Housing for a frameless motor worn behind the calf; five a year. Heights are from its lower face.

- It stands on a mount whose 54 mm spigot enters 3 mm, and carries a cap at 56 mm whose 54 mm spigot enters 5 mm. At the lead hole the cap's spigot has a slot 14 mm wide, up to 55.5 mm, for leads and grommet.
- Four M3 tie screws on a 46 mm circle, inside it and through the stator, squeeze it between the two.
- The stator is 54 mm across and 26 mm long, is bonded in, and must start at 13 mm. Its peak torque is 0.48 N·m.
- About 16 W of loss at rated load has to leave through the housing.
- Eight leads come out 49.5 mm up and, seen from above, 27° anticlockwise from a tie screw, in a rubber grommet for an 8 mm hole with a 1.5 mm groove.
- It may be no more than 60 mm across, and should be light.

The stator's heat leaves through this wall, and every gram is carried on the leg, so I turn the can from 6061 aluminium tube.

Stator and both spigots share a 54 mm bore. The ledge parts it in two, so both lengths are bored in one clamping, the lower one with a hooked tool through the ledge, which keeps them in line. The wall is 1.5 mm, as the grommet's groove asks, which makes the can 57 mm across. It is 56 mm long.

A ledge inside, 3 mm high with a 52 mm bore, ends at 13 mm. The stator is pushed down onto it from above, so its height is right without a gauge while the adhesive sets. Its turn is not: one of its tie holes must be set 27° clockwise from the lead hole, or the cap's slot misses the grommet. Small chamfers at both ends of the bore lead the spigots in. The 8 mm lead hole is the only feature off the axis and is drilled in a jig.

Held at rated load with nothing to limit it, the can gets hot enough to burn: with cap and mount it has about 0.018 m² to shed 16 W, which at 10 W/m²K takes it some 90 K above the room. So a thermistor is bonded to its outside, 26 mm up, over the middle of the stator, by which the controller eases the current off to keep the can below 50 °C. With its adhesive it is at most 1.5 mm thick, which keeps within the 60 mm. Its two leads run down the outside to the stroke board, whose designer is asked for two pads, a pull-up resistor and the free tenth way of the board's socket. The controller's designer is asked for an analogue input and for the limit itself, which must take a broken or shorted lead for a hot can. The brace may not be worn before this limit works.

In a room at 20 °C the limit leaves about 5.4 W of loss, or 58% of the rated torque, for steady work. The brief's 16 W is missed: at 30 K above the room it takes 0.053 m², three times what there is, and 60 mm across has no room for that. Whether 58% will do, or the housing may grow or have a fan, is for the lead engineer to decide.

The part in build123d (millimetres):

```python
"""Motor can. z = 0 lies 11 mm below its lower face."""

from build123d import *

CAN_D, CAN_BORE, CAN_BOTTOM, CAN_TOP = 57, 54, 11, 67
CAN_LEDGE = (52, 3)  # under the stator
STACK_BOTTOM = 24
LEAD_ANGLE = 222
LEAD_Z = 60.5
LEAD_HOLE = 8


def facing(angle, radius, z, across=0):
    """A place on a face that looks away from the z axis: its z outward, its y upward."""
    return Rot(0, 0, angle + 90) * Pos(across, -radius, z) * Rot(90, 0, 0)


LEAD_EXIT = facing(LEAD_ANGLE, CAN_D / 2, LEAD_Z)


def chamfered(corners):
    """Corners (radius, z) as points; a third number chamfers that corner."""
    points = []
    for before, corner, after in zip(corners[-1:] + corners, corners, corners[1:] + corners[:1]):
        here = Vector(corner[:2])
        points += [here + (Vector(p[:2]) - here).normalized() * corner[2] for p in (before, after)] if corner[2:] else [here]
    return [(p.X, p.Y) for p in points]


def half_section(corners):
    """The half section of a turned piece."""
    with BuildSketch(Plane.XZ) as sketch:
        with BuildLine():
            Polyline(chamfered(corners), close=True)
        make_face()
    return sketch.sketch


CAN = [(CAN_BORE / 2, CAN_BOTTOM, 0.3), (CAN_D / 2, CAN_BOTTOM, 0.2), (CAN_D / 2, CAN_TOP, 0.2), (CAN_BORE / 2, CAN_TOP, 0.3), (CAN_BORE / 2, STACK_BOTTOM),
       (CAN_LEDGE[0] / 2, STACK_BOTTOM), (CAN_LEDGE[0] / 2, STACK_BOTTOM - CAN_LEDGE[1]), (CAN_BORE / 2, STACK_BOTTOM - CAN_LEDGE[1])]

# A thermistor is bonded to the outside, over the middle of the stator: the controller keeps the can below 50 °C by it
with BuildPart() as can:
    revolve(half_section(CAN), Axis.Z)
    with Locations(LEAD_EXIT):
        Cylinder(LEAD_HOLE / 2, 8, mode=Mode.SUBTRACT)

result = can.part
```
